Where each post socket passes through the cart's upper shelf, the 2.5 mm aluminium floor needs help. Pushes on the handles bring up to 35 N·m of bending into it there. Design a stiffener to lie on the floor round the socket. One design must serve all four corners, turned half round at the other end of the cart; 2,000 a year.

From the socket's axis, with x toward the end wall:
- the socket's body is 43 mm across, and its flange, 66 mm across, lies under the floor and takes four M4 screws from above, on a 54 mm circle, on the axes;
- two M4 studs stand in the floor at (−46, 26) and (−46, −11);
- the floor is flat as far as x = 43 and y = ±38;
- at one corner a hinge leaf fills the area x < −15, y < −21.

The shelf is used outdoors.

The bending enters the floor at the flange's edge, so the stiffener should reach well past it and be clamped at its far end. I use a flat plate of 2.5 mm 5052-H32, which doubles the floor's thickness to 5 mm.

It runs from x = −54 to 41 and y = −34 to 34. The long side points to the middle of the shelf, where the floor has no wall close by. The socket's four screws clamp one end. The studs hold the other, which would otherwise lift off the floor and add little.

A step at x = −13, y = −19 leaves 2 mm along the hinge leaf's edges. Only one corner needs it, but with it a single shape serves all four. The step's inner corner is rounded to 3 mm, which leaves 1.6 mm to the leaf's square corner. A 6 mm rounding, as on the other corners, would come within 0.34 mm of it, and the play in the screw holes can use that up.

The centre hole is 43.5 mm and the six screw holes are 4.5 mm. All corners but the step's inner one are rounded to 6 mm. It is laser cut, tumbled and anodised, with no bends.

The model, in CadQuery:

```python
"""Backing plate."""

import cadquery as cq

T = 2.5
M4 = 4.5
SOCKET_PCD = 54
SOCKET_D = 43
BACKING_X, BACKING_Y, BACKING_STEP = (-54, 41), 34, (-13, -19)  # the step clears a hinge
STUDS = [(-46, 26), (-46, -11)]

(front, back), (x, y) = BACKING_X, BACKING_STEP
plate = (
    cq.Workplane("XY")
    .polyline([(front, y), (x, y), (x, -BACKING_Y), (back, -BACKING_Y), (back, BACKING_Y), (front, BACKING_Y)])
    .close()
    .extrude(T)
    .edges("|Z and (<X or >X or <Y)")
    .fillet(6)
    .edges(cq.NearestToPointSelector((x, y, T / 2)))  # the step's inner corner clears the leaf's square corner
    .fillet(3)
    .faces(">Z")
    .workplane(origin=(0, 0, 0))
    .hole(SOCKET_D + 0.5)
    .polarArray(SOCKET_PCD / 2, 0, 360, 4)
    .hole(M4)
    .pushPoints(STUDS)
    .hole(M4)
)

result = plate
```
